A ball-catching tray swings on two pivots, and must stay where a hand leaves it, also when folded up. Your part supplies the friction.

At each pivot a 7 mm steel sleeve passes through a 7.2 mm hole in the tray's painted plastic wall, which is 2 mm thick and slopes by 3°. The sleeve sets 6.1 mm between a fixed plastic seat, 11.6 mm across, and its own 13 mm flange. One of your parts goes on each side of the wall, so four work on each tray.

The folded tray pulls with 0.15 N m. Nearly level, just off its stops, it pulls with 1.25 N m: it weighs 4.4 N, centred 285 mm out from the pivots. We want at least 0.5 N m of hold per tray for knocks, and no more than 1.5, so that a child can fold it. The wall must not be scratched. The pivots run dry, indoors. With two trays to a machine we need 16,000 a year.

The sleeve leaves (6.1 − 2) / 2 = 2.05 mm on each side of the wall. A rubber washer 2.5 mm thick is squeezed there by 0.45 mm, or 18%. The sleeve, not the screw's tightness, sets the squeeze, so every tray feels much the same.

The washer is 13 mm across, like the flange, with a 7.2 mm hole that clears the sleeve. Its face is 92 mm². With a stiffness of about 5 MPa it presses with some 80 N; at a friction of 0.6 and a 5 mm mean radius that holds 0.24 N m. The washer on the seat bears on only 65 mm², so it presses with some 60 N and holds 0.17 N m. Two of each give about 0.8 N m, inside the wanted range. Rubber friction varies, so this is still to be tested.

Alone, that keeps the tray folded, but not wherever a hand leaves it: nearly level it pulls with 0.45 N m more than the washers hold, and from below some 55° it sinks to its stops. A tighter squeeze is no cure: only a hold of 1.25 to 1.5 N m would do, and rubber friction varies by more than that. So the designers of the frame and the tray are asked for a torsion spring inside each tray, round the flange of one sleeve, and for a hole for each of its legs: one in the tray's wall, the other in the frame, just past the tray's open end. Neither hole is there yet, and both must be before the parts are made. Six turns of 2.2 mm spring wire, 22 mm across, clear the flange and the washer, and give 11 N mm for each degree. The spring lifts with 1 N m when the tray is level, and lets off evenly to nothing when it is folded. Level, the tray then pulls with 0.25 N m. The most is left at about 40°, where the weight pulls with 1.05 N m and the spring lifts with 0.55: the washers hold that 0.5 N m with 0.3 to spare.

NBR sheet is soft on the painted wall and takes up its slight slope. A flat ring needs only a steel-rule die, which suits 16,000 pieces.

The model, in CadQuery, has only the washer:

```python
"""Pivot washer."""

import cadquery as cq

PIVOT_WASHER = (13, 7.2, 2.5)


def rubber_washer(d, bore, t):
    """Squeezed by a fifth in its gap."""
    return cq.Workplane("XY").circle(d / 2).circle(bore / 2).extrude(t)


result = rubber_washer(*PIVOT_WASHER)
```
